A camera drone carries a recovery parachute, and its cord needs an attachment on the top deck. The cord is 4 mm thick, is tied on, and pulls straight up with 830 N when the canopy opens.

The deck is a 2 mm laminate plate that must not take this load in bending. Under it stand two aluminium brackets, each with an M3 thread, 7.5 mm deep, right below a 3.4 mm clearance hole in the plate. The two holes are 43.9 mm apart. The pull comes midway between them.

It lives outdoors, and a sharp edge would cut the cord just when it matters. One per aircraft, 200 a year.

The load has to reach the brackets without bending the deck, so the part is a small beam that bridges the two M3 threads. Each screw takes 415 N. I mill it from 6061: the outline and eye from one side, the second face afterwards, and the two screw holes from above in a third clamping.

The beam is 8 mm wide and 11 mm high in the middle, with an eye of 5 mm for the 4 mm cord. Through the eye, 415 N × 22 mm gives about 65 MPa, with the rounded edges taken off. The tied cord bears on the eye's rims and also on the two long edges of the beam's top. Left sharp, those edges could cut it, and countersinks in the eye would still leave corners. So the rims are rounded to a radius of 1.5 mm, and the top edges to 1 mm from end to end. On top, 1.5 mm would leave the feet only 5 mm of flat under the 5.7 mm screw heads and would run into the eye's rounds; 1 mm leaves 6 mm. Each face's edges are rounded in the clamping that mills it.

Toward the ends it slopes down to feet 4 mm thick, which keep the screws short. The feet are the weakest place: 415 N × 6 mm on an 8 x 4.2 section, inside the blend and with its upper edges rounded, is about 111 MPa, against a yield of 276. Blends of 3.2 mm ease the corner there and still end 2 mm clear of the screw heads.

The model, in CadQuery:

```python
"""Parachute anchor. Bridges the two rear root brackets and hangs on their screws, so that an opening shock of 10 g, 830 N, doesn't bend the plates."""

import math
import cadquery as cq

ARMS = 8
ARM_STEP = 360 / ARMS
CLEAR = {2.2: 2.4, 3: 3.4}  # clearance holes, ISO 273
PIVOT_R = 107
ROOT_SCREW_X = 11
ROOT_SCREW_Y = 16
ANCHOR_W, ANCHOR_H, ANCHOR_FOOT_T, ANCHOR_EDGE, ANCHOR_BASE, ANCHOR_CROWN, ANCHOR_EYE, ANCHOR_BLEND = 8, 11, 4, 5, 32, 12, 5, 3.2
ANCHOR_ROUND, ANCHOR_EYE_ROUND = 1, 1.5  # spare the cord; the first leaves the screws' heads a flat seat


def polar(r, degrees, side=0):
    """The point r out along that bearing and side to the left of it."""
    c, s = math.cos(math.radians(degrees)), math.sin(math.radians(degrees))
    return r * c - side * s, r * s + side * c


def bearing(k):
    return ARM_STEP * (k + 0.5)


def mirrored(half):
    """A closed outline from its right half."""
    return half + [(-x, y) for x, y in reversed(half)]


ANCHOR_X, ANCHOR_Y = polar(PIVOT_R - ROOT_SCREW_X, bearing(1), ROOT_SCREW_Y)

end = ANCHOR_X + ANCHOR_EDGE
anchor = (
    cq.Workplane("XZ")
    .polyline(mirrored([(end, 0), (end, ANCHOR_FOOT_T), (ANCHOR_BASE / 2, ANCHOR_FOOT_T), (ANCHOR_CROWN / 2, ANCHOR_H)]))
    .close()
    .extrude(ANCHOR_W / 2, both=True)
    .edges("|Y")
    .filter(lambda e: abs(e.Center().x) < ANCHOR_X)
    .fillet(ANCHOR_BLEND)
)
eye = cq.Workplane("XZ").center(0, ANCHOR_H / 2).circle(ANCHOR_EYE / 2).extrude(ANCHOR_W, both=True)
screws = cq.Workplane("XY").pushPoints([(way * ANCHOR_X, 0) for way in (1, -1)]).circle(CLEAR[3] / 2).extrude(ANCHOR_FOOT_T)
anchor = anchor.cut(eye).cut(screws)
anchor = anchor.edges("%CIRCLE").filter(lambda e: abs(e.radius() - ANCHOR_EYE / 2) < 0.01).fillet(ANCHOR_EYE_ROUND)
anchor = anchor.edges("|X").edges(">Z").fillet(ANCHOR_ROUND)  # runs on down the slopes and along the feet

result = anchor
```
